A 20 mm spindle turns in the side arm of a cockpit and carries a leg's push of up to 3.9 kN. Design the housing for its two bushes; 60 a year.

The arm is 40 × 40 mm tube with a 30 mm hole straight through. The push acts square to the spindle, 33 mm outside the housing's outer face. Each bush measures 20 × 23 mm, is 10 mm long in its seat and has a 1.5 mm flange; one goes in from each end. On the arm's far side lies a loose 10 mm steel plate with a 30 mm hole and four M5 screws, at ±20 mm along the arm and ±12 mm across, which come through the arm towards you.

The spindle is 64.2 mm long from shoulder to end washer, and we want 0.2 mm of end float. Tightening the screws must not change that float.

The float has to be independent of the tube, whose size varies. So one turned piece spans everything: flange, arm and far plate. Its length is 61 mm. With two 1.5 mm bush flanges that makes 64.0 mm, and leaves 0.2 mm on the spindle. It stands 1 mm proud of the far plate, so the end washer never touches the plate.

It is turned from S355 bar. The 23 mm bore is made in the same chucking as the outside, which keeps both bushes in line. The body is 29.9 mm, to slip into the arm's 30 mm hole.

The bushes' middles lie 51 mm apart. With the push 33 mm outside, the outer one carries 3.9 × (33 + 5 + 51)/51 = 6.8 kN, or 34 MPa on 20 × 10 mm.

The flange is milled to 50 × 40 mm and is 10 mm thick, so it can take the four M5 threads itself and needs no nuts.

CAD program (CadQuery, mm):

```python
"""Spindle sleeve."""

import cadquery as cq

LEAD_IN = 0.5  # chamfer at the mouth of every seat and reamed hole
SPINDLE_D = 20
TAIL_SPINDLE_D = 25
PLATE_T, PLATE_SIZE, PLATE_SCREWS = 10, {SPINDLE_D: (50, 40), TAIL_SPINDLE_D: (56, 44)}, {SPINDLE_D: (20, 12), TAIL_SPINDLE_D: (22, 14)}
SPINDLE_HOLE = {SPINDLE_D: 30, TAIL_SPINDLE_D: 35}
BUSH_WALL = 1.5
SLEEVE_PROUD = 1
TUBE = 40

SLEEVE_L = TUBE + 2 * PLATE_T + SLEEVE_PROUD


def spindle_sleeve(d):
    """One piece with its flange. It holds both bushes in line and stands proud of the far plate, so its turned length alone sets the spindle's float"""
    long, wide = PLATE_SIZE[d]
    x, y = PLATE_SCREWS[d]
    r = SPINDLE_HOLE[d] / 2 - 0.05
    return (
        cq.Workplane("XY")
        .box(long, wide, PLATE_T, centered=(True, True, False))
        .edges("|Z")
        .fillet(4)
        .faces(">Z")
        .workplane(origin=(0, 0, PLATE_T))
        .rarray(2 * x, 2 * y, 2, 2)
        .hole(5)
        .faces(">Z")
        .workplane(origin=(0, 0, PLATE_T))
        .circle(r)
        .extrude(SLEEVE_L - PLATE_T)
        .faces(">Z")
        .workplane(origin=(0, 0, SLEEVE_L))
        .hole(d + 2 * BUSH_WALL)
        .faces(">Z")
        .edges()
        .chamfer(LEAD_IN)
        .faces("<Z")
        .edges(cq.selectors.RadiusNthSelector(-1))
        .chamfer(LEAD_IN)
    )


result = spindle_sleeve(SPINDLE_D)
```
